Six bristle tufts have to be carried round by this part, at the foot of a robot vacuum's side-brush shaft. It turns at 160 rpm with 0.035 N m, and 0.12 N m when jammed. Owners pull it off by hand to remove hair.

Measure down from the shaft's shoulder. Below it is a 3.6 mm square pin, its corners rounded to 4.4 mm across, split into two springy prongs and 4.7 mm long. Bumps on two opposite sides begin at 3.2 mm and reach 4.34 mm across. Each tuft's root is 3 mm wide, 2.4 mm high and 7.8 mm long, and lies radially; it is glued in.

From below, a cap of 19.2 mm diameter is welded on and closes the middle, with its upper face at 4 mm. A hollow in that face, 1 mm deep and at least 7.2 mm across, clears the pin's tip. It has three pegs, 1.1 x 2.5 mm and 1.2 mm high, at a radius of 8.1 mm between the tufts. The chassis is 1.3 mm above the shoulder, with a felt washer 1 mm thick on it. Yearly need: 200,000.

The pin's bumps set the height of the middle. A 3.7 mm square hole, 3.2 mm long, ends exactly where they begin, so the prongs spring out beneath it and hold the hub by 0.32 mm on each side. A firm pull squeezes them in again. The square carries the torque.

The disc is 24.6 mm across and 4 mm high, with a flat top that stays 0.3 mm below the felt. Its web is 1.6 mm thick. Six slots, 3.1 mm wide and 2.4 mm deep, cross the rim, and the tufts are laid in from below. The cap then covers their inner ends, and its pegs enter the ring-shaped hollow inside the rim.

Everything opens downward, so an ABS moulding needs no slides. The lower outer edge has a radius of 1.2 mm.

The part in FreeCAD (millimetres):

```python
"""Brush hub. Heights run up from the floor; the shaft's shoulder lies at 12.2."""

import FreeCAD as App
import Part
from FreeCAD import Vector

THIN = 1.6
TUFTS = 6
TUFT_ROOT = 3
HUB_D = 24.6
HUB_Z = (6, 8.2, 10.6)
SQUARE = 3.6
PRONG_Z = (7.5, 8.1, 8.5, 9)


def spin(profile):
    """Revolves a closed profile of (radius, height) about the Z axis."""
    points = [Vector(r, 0, z) for r, z in profile]
    section = Part.Face(Part.makePolygon(points + points[:1]))
    return section.revolve(Vector(0, 0, 0), Vector(0, 0, 1), 360)


_, low, high = HUB_Z
hub = spin([(0, high + THIN), (HUB_D / 2, high + THIN), (HUB_D / 2 - 0.1, low), (8.8, low), (8.7, high), (4, high), (3.9, PRONG_Z[3]), (0, PRONG_Z[3])])
rim = [e for e in hub.Edges if isinstance(e.Curve, Part.Circle) and abs(e.Curve.Radius - (HUB_D / 2 - 0.1)) < 1e-4]
hub = hub.makeFillet(1.2, rim)

width = TUFT_ROOT + 0.1
slot = Part.makeBox(HUB_D - 8, width, high - low + 1, Vector(8, -width / 2, low - 1))
for k in range(TUFTS):
    hub = hub.cut(slot.rotated(Vector(0, 0, 0), Vector(0, 0, 1), k * 360 / TUFTS))

side = SQUARE + 0.1
hub = hub.cut(Part.makeBox(side, side, high + THIN - low + 1, Vector(-side / 2, -side / 2, low - 1)))

result = hub.removeSplitter()
Part.show(result)
```
